This is the upper half of the pod at the end of a drone's arm. It carries the motor, and with the lower half clamps the arm's tube and encloses a speed controller. 300 a year, flown in rain.

Datum: where motor axis (z, up) and tube axis (x) cross. The motor, 60 mm across, stands at z 13. It has a pilot 19.9 mm across and 1.5 long, a shaft end 4.2 below its face, four M3 threads on a 30 mm circle at 45 degrees, and an 8 mm lead bush at x -23.5.

The 30 mm tube comes from -x and ends at x -41.5, with a 3.1 mm hole on top at x -74. The lower half is 76 mm across. A gasket keeps the halves 0.8 mm apart about z 0. It has M3 threads at x -77 and -61, y ±20.5, and a 3.4 mm hole at x 27 for a screw from below.

Thrust is 42 N, torque 1.3 N m.

Motor face, tube seat and joint must agree with one another, so I mill all three in one piece of 6061, then tumble and anodise it.

The dome narrows from 76 mm at the joint to 63 under the motor. Inside, the room is cut in five steps that follow the cone and leave a wall of about 1.2 mm at the thinnest. The roof is 2.5 mm, so M3 x 8 screws from below go 5.5 mm into the motor.

Rain must not enter by the motor's bearings. A cup 4.8 mm deep, with a 1 mm floor, takes the pilot and closes off the shaft, which ends 0.6 mm above that floor. Round it a groove takes a 1 mm O-ring.

The neck grips 41 mm of tube. The moment at the tube's end is only 42 x 0.0415 = 1.7 N m. Four screws through ears 8 mm high do the clamping. The joint face stops 0.4 mm short of the tube's axis, so the halves can squeeze. A pressed 3 mm pin enters the tube's hole and keeps the motor upright.

The model, in build123d:

```python
"""Pod top."""

import math
from build123d import *

PITCH = {2: 0.4, 3: 0.5, 4: 0.7, 6: 1}
CLEAR = {2: 2.4, 3: 3.4, 4: 4.5, 6: 6.6}
LEAD_IN = 0.3
DOWEL_D = 3
DOWEL_PRESS = 0.02
FRAME_THREAD = 7.5
ARM_L = 434.5
TUBE_D = 30
TUBE_FROM = 23
TUBE_L = 370
POD_D = 76
POD_BELT = 1
POD_CONE = 8.5
POD_TOP_D = 63
POD_TOP = 13
POD_ROOF = 2.5
POD_PAD_D = POD_TOP_D - 1.2
POD_CUP_D, POD_CUP_DEPTH, POD_CUP_FLOOR = 23, 4.8, 1  # shuts the motor's shaft off from the pod
POD_STEPS = ((71, 2), (68, 3.8), (65, 5.5), (62, POD_TOP - POD_CUP_DEPTH - POD_CUP_FLOOR), (POD_TOP_D - 3, POD_TOP - POD_ROOF))  # diameter and height of the room under the motor
NECK_D, NECK_L, CUFF_D, CUFF_L, POD_PIN_X = 34, 85, 38, 20, -74
WIRE_BORE = 20
WIRE_BORE_END = -26
CLAMP_GAP = 0.4
CUFF_GLAND = (32.4, 2.2)  # for an O-ring 30 x 1.5 on the tube
MOTOR_SEAL_D = 56
MOTOR_SEAL_GROOVE = (1.5, 0.75)
TUBE_END = TUBE_FROM + TUBE_L - ARM_L
EAR_X, EAR_Y, EAR_W, EAR_H, EAR_WEB = (-77, -61), 20.5, 8, 8, 3
POD_SCREW_X = 27
POD_BOSS_D = 9
MOTOR_PILOT = 20
MOTOR_PCD = 30
LEAD_R = 23.5
LEAD_D = 8
FROM_BASE = (Align.CENTER, Align.CENTER, Align.MIN)
FROM_TOP = (Align.CENTER, Align.CENTER, Align.MAX)


def circle(pcd, angles):
    return [(pcd / 2 * math.cos(math.radians(a)), pcd / 2 * math.sin(math.radians(a))) for a in angles]


def bevelled(points):
    """A closed (r, z) outline; a corner with a third number is chamfered by it."""
    out = []
    for before, p, after in zip(points[-1:] + points[:-1], points, points[1:] + points[:1]):
        if len(p) == 2:
            out.append(p)
            continue
        for q in (before, after):
            share = p[2] / math.dist(p[:2], q[:2])
            out.append((p[0] + (q[0] - p[0]) * share, p[1] + (q[1] - p[1]) * share))
    return out


def polygon(points, plane=Plane.XY, inset=0):
    with BuildSketch(plane) as sketch:
        with BuildLine():
            Polyline(*points, close=True)
        make_face()
        if inset:
            offset(amount=-inset, kind=Kind.INTERSECTION)
    return sketch.sketch


def section(points):
    """The half section of a turned piece."""
    return polygon(bevelled(points), Plane.XZ)


def ring_outline(bore, outside, z0, z1, edge=LEAD_IN):
    return [(r / 2, z, edge) if edge else (r / 2, z) for r, z in ((bore, z0), (outside, z0), (outside, z1), (bore, z1))]


def drill_depth(d, depth):
    """How deep the core hole of a blind thread goes."""
    return depth + 2 * PITCH[d]


def tapped(d, depth):
    """A blind tapped hole from z = 0 downward, with its core hole and the drill's point."""
    core, deep = (d - PITCH[d]) / 2, drill_depth(d, depth)
    with BuildPart() as hole:
        revolve(section([(0, 0), (d / 2, 0), (d / 2, -depth), (core, -depth), (core, -deep), (0, -deep - 0.6 * core)]), Axis.Z)
    return hole.part


ALONG = Plane.YZ.location
OVER = Rot(180, 0, 0)
MOTOR_HOLES = circle(MOTOR_PCD, (45, 135, 225, 315))
EAR_HOLES = [(x, y) for x in EAR_X for y in (-EAR_Y, EAR_Y)]


def pod_neck():
    """The neck with its cuff and clamp ears, for both halves."""
    with BuildPart() as neck:
        with BuildSketch():
            with BuildLine():
                Polyline((0, 0), (0, NECK_D / 2), (CUFF_L - NECK_L + 2, NECK_D / 2), (CUFF_L - NECK_L, CUFF_D / 2), (-NECK_L, CUFF_D / 2), (-NECK_L, 0), close=True)
            make_face()
        revolve(axis=Axis.X)
        with BuildSketch():
            with Locations([(x, 0) for x in EAR_X]):
                SlotCenterToCenter(2 * EAR_Y, EAR_W, rotation=90)
        extrude(amount=EAR_H, both=True)
        with Locations((sum(EAR_X) / 2, 0)):
            Box(EAR_X[1] - EAR_X[0], 2 * EAR_Y + 2, 2 * EAR_WEB)
    return neck.part


def pod_way():
    """The seat of the tube and its O-ring, the way of the wires, and the gap that lets the halves squeeze the tube and the gasket."""
    with BuildPart() as way:
        with Locations(Pos(TUBE_END, 0, 0) * ALONG):
            Cylinder(TUBE_D / 2, NECK_L, align=FROM_TOP)
            Cylinder(WIRE_BORE / 2, WIRE_BORE_END - TUBE_END, align=FROM_BASE)
        with Locations(Pos(-NECK_L, 0, 0) * ALONG):
            Cylinder(CUFF_GLAND[0] / 2, 2 * CUFF_GLAND[1])
        Box(3 * NECK_L, 2 * POD_D, 2 * CLAMP_GAP)
    return way.part


def pod_room(d):
    """The plan of the room inside, less the boss for the outer screw."""
    with BuildSketch() as room:
        Circle(d / 2)
        with Locations((POD_SCREW_X + POD_D / 2, 0)):
            SlotCenterToCenter(POD_D, POD_BOSS_D, mode=Mode.SUBTRACT)
        offset(amount=-4.2)
        offset(amount=4.2)
    return room.sketch


with BuildPart() as top:
    add(pod_neck())
    split(bisect_by=Plane.XY, keep=Keep.TOP)
    with Locations((0, 0, POD_TOP)):
        Cylinder(POD_PAD_D / 2, 10, align=FROM_BASE, mode=Mode.SUBTRACT)
    revolve(section([(0, 0), (POD_D / 2, 0), (POD_D / 2, POD_BELT), (POD_TOP_D / 2, POD_CONE), (POD_TOP_D / 2, POD_TOP), (0, POD_TOP)]), Axis.Z)
    for d, h in POD_STEPS:
        extrude(pod_room(d), amount=h, dir=(0, 0, 1), mode=Mode.SUBTRACT)
    add(pod_way(), mode=Mode.SUBTRACT)
    with Locations((0, 0, POD_TOP)):
        Cylinder(POD_CUP_D / 2, POD_CUP_DEPTH + POD_CUP_FLOOR, align=FROM_TOP)
        Cylinder(MOTOR_PILOT / 2, POD_CUP_DEPTH, align=FROM_TOP, mode=Mode.SUBTRACT)
    revolve(section(ring_outline(MOTOR_SEAL_D, MOTOR_SEAL_D + 2 * MOTOR_SEAL_GROOVE[0], POD_TOP - MOTOR_SEAL_GROOVE[1], POD_TOP, 0)), Axis.Z, mode=Mode.SUBTRACT)
    with Locations((-LEAD_R, 0)):
        Cylinder(LEAD_D / 2, 2 * POD_TOP, mode=Mode.SUBTRACT)
    with Locations((POD_PIN_X, 0)):
        Cylinder((DOWEL_D - DOWEL_PRESS) / 2, CUFF_D, align=FROM_BASE, mode=Mode.SUBTRACT)
    with Locations(MOTOR_HOLES + EAR_HOLES):
        Cylinder(CLEAR[3] / 2, 2 * POD_TOP, mode=Mode.SUBTRACT)
    with Locations(Pos(POD_SCREW_X, 0) * OVER):
        add(tapped(3, FRAME_THREAD), mode=Mode.SUBTRACT)

result = top.part
```
